We need the piece that ties a robot's pedestal to a concrete floor. Take the pedestal's vertical axis as datum.

- Below: four M30 anchors on a 750 mm square, centred on the axis. They are set in drilled holes, so expect a few millimetres of error.
- Above: a square steel column, 340 mm outside with a 10 mm wall, centred on the axis and parallel to the anchor square.
- Room: 1,000 x 1,000 mm of floor. People walk past the corners.

In a crash the column brings an overturning moment of up to 20 kN m in any direction. With its load the robot weighs 869 kg. The hall is dry and indoors. 300 a year.

The overturning moment decides this part. Across the square it pulls on two anchors with 20 / 0.75 = 26.7 kN together. They stand 205 mm outside the column's face, so the plate bends there with 5.5 kN m. At 900 mm wide and 25 thick its section modulus is 93,750 mm³, which gives 58 MPa. Over a corner one anchor takes 20 / 1.06 = 18.9 kN, and the stress is about 67 MPa. Mild steel S235 carries that easily and welds to the column without preparation.

A flat plate cut by laser needs no tooling. 900 mm square leaves 75 mm from each anchor's centre to the edge. The corners are clipped by 45 mm, which takes the points away from passing feet and still leaves 74 mm to the anchor. The holes are 36 mm, so each M30 anchor may stand 3 mm off its place.

The part in CadQuery (millimetres):

```python
"""Floor plate."""

import cadquery as cq

FLOOR_W, FLOOR_T, FLOOR_CLIP = 900, 25, 45
ANCHOR_SQUARE, ANCHOR_D = 750, 36


result = (
    cq.Workplane("XY")
    .rect(FLOOR_W, FLOOR_W)
    .extrude(FLOOR_T)
    .edges("|Z")
    .chamfer(FLOOR_CLIP)
    .faces(">Z")
    .workplane(origin=(0, 0, FLOOR_T))
    .rarray(ANCHOR_SQUARE, ANCHOR_SQUARE, 2, 2)
    .hole(ANCHOR_D)
)
```
